- Turns a shaft's rotation into the 60 mm stroke of a microtome carriage, through a link. Any play here would be felt at every turn.
- Datum: the shaft's axis and the shoulder near its end. Beyond the shoulder a spigot, 15.96 mm thick, stands out 16 mm. A 5 mm cross hole for a grooved pin, 30 mm long, lies at its middle.
- The link's steel pin has a press end, 8.03 mm thick and 14 mm long, then an 11 mm collar 3 mm wide. The link's near face runs 19 mm out from the shoulder.
- Room: a bearing pedestal starts 2 mm behind the shoulder, and a base plate lies 60 mm below the axis.
- Load along the link: 36 N of carriage weight + 11 N of seal drag = 47 N. It reverses in the worst cut.
- Dry, at room temperature.
- 200 a year.

A 60 mm stroke needs a throw of 30 mm, so the two bores are 30 mm apart. I mill the crank from mild steel and zinc plate it, with the bores masked. Steel gives the pressed pin a firm seat: an 8 mm reamed hole for 8.03 mm.

The thickness is 16 mm. It covers the whole spigot, takes all 14 mm of the pin's press end and leaves the 3 mm for its collar before the link.

A 5 mm grooved pin through crank and spigot carries the torque without the play of a key. About 47 × 30 = 1,410 N·mm gives 1,410 / 16 = 88 N at each of the two shear faces, and 88 / 19.6 mm² = 4.5 MPa.

The arm is 30 mm wide, as long as the grooved pin, and leaves at least 7 mm of steel round both bores. With 10 mm corners it sweeps a radius of 41 mm, well clear of the base plate.

CAD program (build123d, mm):

```python
"""Crank."""

from build123d import *

X, Y, Z, O, CUT = Vector(1, 0, 0), Vector(0, 1, 0), Vector(0, 0, 1), (0, 0, 0), Mode.SUBTRACT


def at(point, way=Z):
    """A place whose z points along way; where way lies level, its x points up."""
    return Plane(origin=point, x_dir=X if abs(way.Z) == 1 else Y if way.Z else Z, z_dir=way).location


SPIGOT = 16
THROW = 30


def block(xs, ys, zs, r=0, mode=Mode.ADD):
    prism([(xs[0], ys[0]), (xs[1], ys[0]), (xs[1], ys[1]), (xs[0], ys[1])], zs, r=r, mode=mode)


def prism(outline, span, plane=Plane.XY, r=0, mode=Mode.ADD):
    with BuildSketch(plane.offset(span[0])) as s:
        Polygon(*outline, align=None)
        if r:
            fillet(s.vertices(), r)
    extrude(s.sketch, span[1] - span[0], dir=plane.z_dir, mode=mode)


def rods(d, length, points=(O,), way=Z, mode=Mode.ADD):
    with Locations(*[at(p, way) for p in points]):
        Cylinder(d / 2, length, align=(Align.CENTER, Align.CENTER, Align.MIN), mode=mode)


def holes(d, depth, points=(O,), way=Z):
    rods(d, depth, points, way, CUT)


with BuildPart() as p:
    block((-15, THROW + 11), (-15, 15), (0, 16), 10)
    holes(SPIGOT, 16)
    holes(8, 16, [(THROW, 0)])
    holes(5, 30, [(0, -15, 8)], Y)

result = p.part
```
